Patch cords leave a wall box through this wall, which closes the lower side of the patch room and faces the next box down. With x from the box's left end, y up from mid-height and z out from the wall, it stands on a ledge at z 4, inner face at y -83, from a joint slanting from x 345.6 at the ledge to 297.4 at z 144, as far as the end wall, whose inner face leans from x 438.8 at the ledge to 440 at z 144; the adjoining panel's lip covers 3.5 mm of the slanted edge at y -86, a steel partition ends at y -79.8 along the same joint up to z 130, a bridge on top of it, from x 289.5 to 303, presses a foam pad against this wall's inner side at y -80, a notch in the end wall runs to x 442.3 and is open above z 141.5, and the door's gasket seals at z 145.6. It needs a 55 x 23 mm oval port at x 390.5, z 35.5, places for 4 mm stacking bolts at x 365.5 and 415.5, z 60.5, and 2.9 mm screws at x 381 and 428, y -76, on seats at z 12; IP55 with the port plugged, V-0, 20,000 a year.

The lip at y = -86 and the inner face at -83 leave 3 mm, which suits a moulded PC-ABS V0 wall. It is drawn across its face, so the oval port comes straight from the tool; only the holes in the two screw ears need pin slides.

The slanted edge stops 0.6 mm short of the joint and has a 1 mm deep rebate under the neighbour's lip, so sealant has somewhere to go. The far end is rebated too, and a tab there reaches into the end wall's notch and locates the outer corner.

Inside, a slanted rib 3 mm tall closes up to the steel partition, so the two rooms stay apart.

Not every box is stacked, so the bolt places are blind pockets, 4.5 mm across and sunk 1.7 mm into the wall. They leave a 1.3 mm skin to drill through when needed. Stacked boxes touch at their hinge knuckles, which leaves 5.4 mm between this wall and the next box; a bolt tightened across that gap would bow both walls and strain this wall's seams. So a hollow boss 5.3 mm high stands round each pocket and takes the bolt's pull. It reaches 0.6 mm past the knuckles, because the next box's wall leans away there. Whoever stacks the boxes beds the end of each boss in sealant, or water jets get in along the bolt.

CAD program (CadQuery, mm):

```python
"""Port wall."""

from math import radians, tan
import cadquery as cq

LENGTH = 450
WIDTH = 180
FRONT = -WIDTH / 2
WALL, PLAY = 3, 0.1
DRAFT = 1
DEEP_DRAFT = 0.5  # the deep walls lean in toward the back
RIM, LAND = 144, 145.6  # top of the walls, and of the lips that press the gaskets
LIP_INSET = 2
LEDGE = 4
END = 440  # inner face of the end wall that carries the door
LEAN, SEAM_FOOT = 19, 347  # the slanted joint between the two rooms
SEALANT = 1.5  # width of the grooves in the fixed seams
CLEAR = 3.4
BOSS_DEPTH = 9
EAR = 8.6
TAB = 2.5
DECK = WALL + BOSS_DEPTH  # top of the bosses on the back
PANEL_OUT = -83
PORT_WALL_OUT = -86
RAIL, BAND = 2.5, 3.5
PORT_WALL_FEET = [(x, -76) for x in (381, 428)]
PORT = (390.5, 35.5)
PORT_SIZE = (55, 23)
KNOCKOUTS = [(PORT[0] + dx, 60.5) for dx in (-25, 25)]
KNOCKOUT = 4.5, 1.7  # diameter and depth in the wall; drilled through for the bolts between stacked boxes
SPACER = 8.5  # diameter of the hollow boss round each of them
DOOR_START = 297.8
AXIS_INSET = 3.5
KNUCKLE = 4.2
DOOR_HINGE = LENGTH - AXIS_INSET


def seam(z):
    return SEAM_FOOT - z * tan(radians(LEAN))


def inset(z):
    """How far a deep wall stands in at that height."""
    return (RIM - z) * tan(radians(DEEP_DRAFT))


def front(y):
    return cq.Workplane("XZ", origin=(0, y, 0))


def slant(x0, x1, z0, z1):
    """Corners of a strip along the slanted joint, from x0 to x1 beside it."""
    return [(seam(z0) + x0, z0), (seam(z0) + x1, z0), (seam(z1) + x1, z1), (seam(z1) + x0, z1)]


def block(y, x0, x1, z0, z1, depth):
    """A block on a front plane, by its edges."""
    return front(y).center((x0 + x1) / 2, (z0 + z1) / 2).rect(x1 - x0, z1 - z0).extrude(depth)


def ears(body, z, spots, wall_y):
    """Flat screw ears that stand in from a front wall."""
    for x, y in spots:
        grow = (y - wall_y) * tan(radians(DEEP_DRAFT))
        ear = (
            cq.Workplane("ZX", origin=(x, wall_y, z + TAB / 2))
            .rect(TAB + 2 * grow, EAR + 2 * grow)
            .extrude(y + EAR / 2 - wall_y, taper=DEEP_DRAFT)
        )
        body = body.union(ear)
    holes = cq.Workplane("XY", origin=(0, 0, z - 1)).pushPoints(spots).circle(CLEAR / 2).extrude(TAB + 2)
    return body.cut(holes)


right, lip_start, gap = END - PLAY, DOOR_START + LIP_INSET, 0.6  # the gap lies under the adjoining panel's lip
tab_x, tab_z = DOOR_HINGE - KNUCKLE - PLAY, RIM - RAIL + 0.7

wall = (
    front(PANEL_OUT)
    .polyline([
        (seam(LEDGE) + gap, LEDGE), (right - inset(LEDGE), LEDGE), (right, tab_z), (tab_x, tab_z), (tab_x, LAND),
        (lip_start, LAND), (lip_start, RIM), (seam(RIM) + gap, RIM),
    ])
    .close()
    .pushPoints([PORT])
    .slot2D(*PORT_SIZE)
    .extrude(WALL)
)

foot = LEDGE + 2
wall = wall.union(
    front(PORT_WALL_OUT)
    .polyline([
        (seam(foot) + BAND + 0.3, foot), (right - inset(foot), foot),
        (right - inset(foot), foot + RAIL), (seam(foot + RAIL) + BAND + 0.3, foot + RAIL),
    ])
    .close()
    .extrude(PORT_WALL_OUT - FRONT, taper=DRAFT)
)
# Hollow bosses fill the gap to the next box, whose wall leans away; their ends are bedded in sealant when boxes are stacked
reach = PORT_WALL_OUT - FRONT + KNUCKLE - AXIS_INSET + inset(KNOCKOUTS[0][1]) - PLAY
wall = wall.union(front(PORT_WALL_OUT).pushPoints(KNOCKOUTS).circle(SPACER / 2).extrude(reach, taper=DRAFT))
wall = wall.cut(
    front(PORT_WALL_OUT - reach)
    .pushPoints(KNOCKOUTS)
    .circle(KNOCKOUT[0] / 2)
    .extrude(-reach - KNOCKOUT[1], taper=DEEP_DRAFT)
)

# Rebates for sealant along both ends
wall = wall.cut(front(PORT_WALL_OUT).polyline(slant(0, gap + SEALANT, LEDGE, RIM - 1)).close().extrude(-1))
wall = wall.cut(block(PANEL_OUT, right - inset(LEDGE) - SEALANT / 2, END, LEDGE, tab_z, SEALANT))

# Rib that closes up to the steel partition and the bridge
rib = front(PANEL_OUT).polyline(slant(gap, gap + RAIL, LEDGE, RIM)).close().extrude(-WALL)
rib = rib.union(block(PANEL_OUT, lip_start, lip_start + 2, RIM - 5, LAND, -WALL))
wall = wall.union(rib)

wall = ears(wall, DECK, PORT_WALL_FEET, PANEL_OUT)

result = wall
```
